If a centrifuge's rotor bursts, 147 kJ of fragments can strike the chamber's sliding door from below. This plate, above the door, must keep it from lifting away. Sizes are from the chamber's axis, x right and y rearward.

- It rests 18 mm above the chamber's top face, on rails at x 129 to 159 on each side and a bar at y -146 to -122.
- Four M10 tie bolts at (±148, ±100) and two M6 screws at (±80, -134) hold it.
- The shut door is 11.8 mm thick, x ±128, y -122 to 147. A flange on its rear edge reaches y 151 and stands 14 mm above the top face.
- Users lower a 180 mm rotor through the 218 mm chamber mouth.
- The door's handle, 54 mm wide and 22 mm deep at its base, travels from y -105 to 135.
- A 6 mm lock pin passes at (116, 126). Its solenoid has M3 screws 15 mm in front and behind. The pin may take 150 N sideways.
- Make 400 a year.

The plate is a closed frame of 8 mm S355, laser cut. This steel bends a long way before it breaks, which suits a part that may be struck once. Whether 8 mm is enough has to be shown by bursting a rotor.

The door can rise 18 - 11.8 = 6.2 mm before it meets the frame, and its rear flange only 4 mm. The frame covers the door mainly at its corners, close to the tie bolts.

The 240 mm round opening is 11 mm wider than the chamber's mouth all round and clears the shut handle by 4 mm. A notch 68 mm wide, reaching y 150, takes the handle when the door is open. The frame runs on to y 172, which leaves a 22 mm strip behind the notch. That strip joins the two sides. Beside the notch the frame lies over the flange.

The lock pin has a 6.5 mm hole, whose edge backs it up if 150 N on the locked door pushes it aside. The solenoid's M3 threads are cut directly in the plate.

The part in build123d (millimetres):

```python
"""Retaining plate."""

from collections import namedtuple
from build123d import *

WELL_R = 120
NOTCH_W = 68
NOTCH_Y = 150
PLATE = (318, 292)
TIES = [(x, y) for x in (-148, 148) for y in (-100, 100)]
TIE_HOLE = 11
DOOR_Y = (-122, 147)
STROKE = 240
SKIRT_T = 4
BUFFER_T = 3
RAIL_Y = (-PLATE[1] / 2, DOOR_Y[1] + STROKE + SKIRT_T + BUFFER_T)
BAR_Y = (RAIL_Y[0] + DOOR_Y[0]) / 2
BAR_SCREWS = (-80, 80)
KEEPER_T = 8
KEEPER_BACK = 172
LOCK_AT = (116, 126)
LOCK_PIN = 6
LOCK_EARS = [(0, -15), (0, 15)]
UP = (0, 0, 1)
DOWN = (0, 0, -1)
ON = (Align.CENTER, Align.CENTER, Align.MIN)
Holes = namedtuple("Holes", "at along d depth tap ream sink", defaults=(0, False, 0))  # tap: the thread's pitch; sink: the countersink's diameter


def facing(at, way):
    return Plane(at, z_dir=way).location


def shifted(points, by, *z):
    return [(x + by[0], y + by[1], *z) for x, y in points]


def level(points, z):
    return [(x, y, z) for x, y in points]


def drill(*groups):
    """Drilled holes; a tapped one is plain at its major diameter, over a pilot three pitches deeper."""
    for h in groups:
        with Locations(*[facing(at, h.along) for at in h.at]):
            Cylinder(h.d / 2, h.depth, align=ON, mode=Mode.SUBTRACT)
            if h.tap:
                Cylinder((h.d - h.tap) / 2, h.depth + 3 * h.tap, align=ON, mode=Mode.SUBTRACT)
            if h.sink:
                Cone(h.sink / 2, 0, h.sink / 2, align=ON, mode=Mode.SUBTRACT)


KEEPER_HOLES = [Holes(level([LOCK_AT], KEEPER_T), DOWN, LOCK_PIN + 0.5, KEEPER_T), Holes(shifted(LOCK_EARS, LOCK_AT, KEEPER_T), DOWN, 3, KEEPER_T, 0.5)]

with BuildPart() as p:
    with BuildSketch():
        with Locations((0, RAIL_Y[0])):
            RectangleRounded(PLATE[0], KEEPER_BACK - RAIL_Y[0], 3, align=(Align.CENTER, Align.MIN))
        Circle(WELL_R, mode=Mode.SUBTRACT)
        RectangleRounded(NOTCH_W, NOTCH_Y, 5, align=(Align.CENTER, Align.MIN), mode=Mode.SUBTRACT)
    extrude(amount=KEEPER_T)
    drill(Holes(level(TIES, 0), UP, TIE_HOLE, KEEPER_T), Holes([(x, BAR_Y, 0) for x in BAR_SCREWS], UP, 6.6, KEEPER_T), *KEEPER_HOLES)

result = p.part
```
